- Lies between a plastic liquid tank and the metal shelf it stands on, in a moving robot. It spreads the load and keeps the tank from sliding or rattling.
- Datum: robot axis, front toward −y.
- Tank outline: 156 mm radius, flat at y = −134, an 88 mm wide notch round a mast at (0, 115), and a lobe 48 mm wide at x = 68 that reaches y = 182. The walls draw in by 2.5 mm toward the foot, and the bottom edge is rounded by 14 mm.
- Three bosses, 36 mm across, go down through the shelf at (62, −70), (−62, −94) and (−86, 82).
- Screw heads, 7.6 mm across and 2.2 high, stand up from the shelf at (±115, −9) and (±115, 101).
- Full tank: about 200 N. Spilt disinfectant. 300 a year.

The screw heads set the thickness. They stand 2.2 mm high, and a tank resting on them would wear through, so the pad is 3 mm rubber with openings round them. The load hardly presses it: 200 N over the 47,000 mm² or so under the tank's flat bottom is 0.004 MPa.

EPDM stands the disinfectant and grips both surfaces. Self-adhesive sheet stays on the shelf when the tank is lifted out.

The pad follows the tank's outline, set in by 2 mm so that no edge shows from above. It still catches what runs down the tank, because the rounded bottom edge leaves about 14 mm of the pad's rim open; the EPDM stands that. Three 44 mm holes let the bosses through with 4 mm all round, because a moulded tank is never exact. The openings for the screw heads are 10 mm at the middle pair and 14 mm at the rear pair, which breaks through the pad's edge. One die cuts everything.

The model, in CadQuery:

```python
"""Tank pad."""

import math

import cadquery as cq

MAST_Y = 115
TUB_W = 200
TUB_Y = 46
TUB_FLANGE = 22
VALVE = (62, 16)
TANK_OUTLET = (VALVE[0], -70)
TANK_SWITCH = (-VALVE[0], -94)
TANK_DRAIN = (-86, 82)
BOSS_WAY = 44
TANK_R = 156
TANK_FRONT = -134
TANK_NOTCH = 88
PAD_T = 3
LOBE_W, LOBE_Y = 48, 158  # the lobe's width, and the centre of its round end
SIDES = (1, -1)


def grid(width, length, centre=(0, 0)):
    """The four corners of a bolt pattern."""
    return [(centre[0] + i * width / 2, centre[1] + j * length / 2) for i in SIDES for j in SIDES]


BOLT_LINE = TUB_FLANGE - 7
HANGERS = grid(TUB_W + 2 * BOLT_LINE, 110, (0, TUB_Y))
TANK_PORTS = [TANK_OUTLET, TANK_SWITCH, TANK_DRAIN]


def tank_plan(inset, height):
    """The tank's outline, moved in by the inset: round, with a flat at the front, a notch for the mast, and beside that a lobe."""
    r = TANK_R - inset
    front = TANK_FRONT + inset
    front_x = math.sqrt(r**2 - front**2)
    notch_r = TANK_NOTCH / 2 + inset
    notch_y = math.sqrt(r**2 - notch_r**2)
    lobe_x = (TANK_NOTCH + LOBE_W) / 2
    lobe_r = LOBE_W / 2 - inset
    lobe_side = lobe_x + lobe_r
    lobe_foot = math.sqrt(r**2 - lobe_side**2)
    plan = (
        cq.Workplane("XY")
        .moveTo(-front_x, front)
        .lineTo(front_x, front)
        .threePointArc((r, 0), (lobe_side, lobe_foot))
        .lineTo(lobe_side, LOBE_Y)
        .threePointArc((lobe_x, LOBE_Y + lobe_r), (notch_r, LOBE_Y))
        .lineTo(notch_r, MAST_Y)
        .threePointArc((0, MAST_Y - notch_r), (-notch_r, MAST_Y))
        .lineTo(-notch_r, notch_y)
        .threePointArc((-r, 0), (-front_x, front))
        .close()
        .extrude(height)
    )
    plan = (
        plan.edges("|Z")
        .filter(lambda e: e.Center().y < 0 or e.Center().x < 0 and e.Center().y > MAST_Y + 1)
        .fillet(22 - inset)
    )
    return (
        plan.edges("|Z")
        .edges(cq.selectors.NearestToPointSelector((lobe_side, lobe_foot, height / 2)))
        .fillet(14 + inset)
    )


result = (
    tank_plan(2, PAD_T)
    .faces(">Z")
    .workplane(origin=(0, 0, PAD_T))
    .pushPoints(TANK_PORTS)
    .hole(BOSS_WAY)
    .pushPoints(HANGERS[1::2])
    .hole(10)
    .pushPoints(HANGERS[::2])
    .hole(14)
)
```
